Where the lower run of an energy chain ends, its upper run still needs something to slide on at the same height. The chain is 120 mm wide and lies in a steel trough 126 mm wide inside, with 3 mm corner radii. The sliding surface must be 50 mm above the trough's floor, on both sides of the middle. Supply cables lie on the floor between, from 33 mm on one side of the centreline to 40 mm on the other, and must stay free. The chain weighs less than 100 N per metre with its cables. Each piece covers 1,000 mm, and 1,000 are made a year.

The load is tiny and the floor supports the bar along its whole length, so only height and width matter. Standard S235 rectangular tube, 50 x 20 mm with a 2 mm wall, stands on edge and gives the 50 mm directly. It is sawn to 1,000 mm, chamfered at both ends, welded into the trough and painted.

Against the trough's wall, a 20 mm bar reaches inward to 43 mm from the centreline. That leaves 3 mm beside the outermost cable. If the chain drifts its full 3 mm to one side, it still lies on 10 mm of the opposite bar's flat top.

The tube's rounded corners, 4 mm outside, clear the trough's 3 mm bends and leave no sharp edge along the bar. The chain also slides across the sawn ends, at the first bar and at every joint, and could catch on a square edge there: the tube may be 0.5 mm over or under its height, so one bar can stand 1 mm above the next. The top edge of both ends is therefore chamfered by 1 mm, half the wall, before the bar is welded in.

The part in CadQuery (millimetres):

```python
"""Glide bar. It lies along z with +y up, centred on its section: the trough's floor is at y = -25."""

import cadquery as cq

CHAIN_H = 50
END_CHAMFER = 1  # on the top edge of both ends, which the chain slides across
w, h, length, wall, radius = 20, CHAIN_H, 1000, 2, 4

bore = (
    cq.Workplane("XY")
    .rect(w - 2 * wall, h - 2 * wall)
    .extrude(length)
    .edges("|Z")
    .fillet(radius - wall)
)
bar = cq.Workplane("XY").rect(w, h).extrude(length).edges("|Z").fillet(radius).cut(bore)

top = h / 2
bevel = (
    cq.Workplane("YZ")
    .polyline([
        (top - 2 * END_CHAMFER, -END_CHAMFER),
        (top + END_CHAMFER, -END_CHAMFER),
        (top + END_CHAMFER, 2 * END_CHAMFER),
    ])
    .close()
    .extrude(w, both=True)
)

result = bar.cut(bevel).cut(bevel.mirror("XY", (0, 0, length / 2)))
```
